- Houses the motor of an underwater thruster, keeps water out at 10 m depth and passes the motor's heat to the water.
- Datum: the tube's rear end, x = 0, forward positive.
- Stator: 44.95 mm across, stack from x = 14 to 66; it enters from the rear. Its windings are 40 mm across. Torque 1.6 N m, peak 2.4.
- Rear cap: butts on x = 0, with a 48 mm O-ring spigot 5 mm long, then an M47 × 1 thread that ends at x = 13.
- Front bulkhead: its flange butts at x = 87. It has a 42 mm spigot with an O-ring at x = 75 to 77, then a 42.9 mm land with three M3 threads, 120° apart at x = 82.5.
- A nose with a 49 mm socket covers the tube from x = 66. The skins at both ends are 52 mm across.
- Thrust: 113 N either way. Salt water.
- 300 pieces a year.

Heat and corrosion point to aluminium, so I turn the tube from 6061-T6 and anodise it, with the thread and the stator's seat masked. It is 51 mm outside, just under its neighbours' skins.

The bore steps down from the rear: 48 mm for the cap's O-ring, the M47 thread, then 45 mm for the stator, which is bonded against a shoulder at x = 66. The wall round it is 3 mm. At peak the bond carries 2.4/0.0225 = 107 N over some 7,000 mm², which is next to nothing.

Ahead of the shoulder a 42 mm bore seals on the bulkhead. The last 7.5 mm open to 43 mm, so the O-ring passes the three screw holes without being squeezed into them. Those holes are countersunk 0.3 mm below the surface, and the front end is 48.9 mm across, so it slides into the nose.

The part in build123d (millimetres):

```python
"""Motor tube."""

import math
from build123d import *

EDGE = 0.4  # broken edges and lead-ins of small bores
LEAD_L, LEAD_H = 1, 0.4  # lead-in of a bore that an O-ring or a seal passes
CLEAR = {3: 3.4, 4: 4.5, 5: 5.5}  # ISO 273 clearance holes
SINK = {3: 6.72, 4: 8.96, 5: 11.2}  # ISO 10642 heads
CAP_SPIGOT_D = 48
CAP_THREAD = 47
STATOR_D = 45
TUBE_D, TUBE_SHOWN = 51, 66
TUBE_L, SOCKET_D, SOCKET_PLAY, NOSE_GAP = 87, 49, 0.1, 0.2
TUBE_SEAL_L = 6
TUBE_RELIEF_TO = 16
STATOR_SEAT, FRONT_BORE = 66, 42
MOUTH_D, MOUTH_L = 43, 7.5  # lets the bulkhead's O-ring pass the screw holes unsqueezed
RADIAL_M, RADIAL_SCREWS, RADIAL_FROM_END, RADIAL_SUNK = 3, 3, 4.5, 0.3
DOWN = (Align.CENTER, Align.CENTER, Align.MAX)


def around(radius, count, first):
    """(y, z) of places evenly spaced about the x axis."""
    return [(radius * math.cos(a), radius * math.sin(a)) for a in (math.radians(first + 360 * k / count) for k in range(count))]


def countersink(plane, m, depth, sunk=0):
    """Cuts a clearance hole for an ISO 10642 screw whose head lies flush in the plane, or sunk below it."""
    mouth = SINK[m] / 2 + sunk
    with Locations(plane):
        Cylinder(CLEAR[m] / 2, depth, align=DOWN, mode=Mode.SUBTRACT)
        Cone(m / 2, mouth, mouth - m / 2, align=DOWN, mode=Mode.SUBTRACT)


def radial(x, radius, angle):
    """A plane that looks outward from the x axis."""
    (y, z), = around(1, 1, angle)
    return Plane((x, radius * y, radius * z), x_dir=(1, 0, 0), z_dir=(0, y, z))


RADIAL_ANGLES = [90 + 360 * k / RADIAL_SCREWS for k in range(RADIAL_SCREWS)]
RADIAL_HEAD_R = (SOCKET_D - SOCKET_PLAY) / 2 - RADIAL_SUNK


def tube_bore():
    """The motor tube's inside, from the rear: O-ring bore, thread, stator seat, front bore, mouth."""
    seal, thread, seat, front = CAP_SPIGOT_D / 2, CAP_THREAD / 2, STATOR_D / 2, FRONT_BORE / 2
    return [(0, seal + LEAD_H), (LEAD_L, seal), (TUBE_SEAL_L, seal), (TUBE_SEAL_L + seal - thread, thread), (TUBE_RELIEF_TO, thread), (TUBE_RELIEF_TO, seat + EDGE),
            (TUBE_RELIEF_TO + EDGE, seat), (STATOR_SEAT, seat), (STATOR_SEAT, front), (TUBE_L - MOUTH_L - LEAD_L, front), (TUBE_L - MOUTH_L, MOUTH_D / 2),
            (TUBE_L - EDGE, MOUTH_D / 2), (TUBE_L, MOUTH_D / 2 + EDGE)]


def tube_outside():
    """From the front: the end that lies in the nose, then the length in view."""
    end, step = (SOCKET_D - SOCKET_PLAY) / 2, TUBE_SHOWN - NOSE_GAP
    return [(TUBE_L, end - EDGE), (TUBE_L - EDGE, end), (step, end), (step, TUBE_D / 2), (0, TUBE_D / 2)]


with BuildPart() as tube:
    with BuildSketch():
        Polygon(*tube_bore(), *tube_outside(), align=None)
    revolve(axis=Axis.X)
    for angle in RADIAL_ANGLES:
        countersink(radial(TUBE_L - RADIAL_FROM_END, SOCKET_D / 2, angle), RADIAL_M, SOCKET_D - FRONT_BORE, SOCKET_D / 2 - RADIAL_HEAD_R)

result = tube.part
```
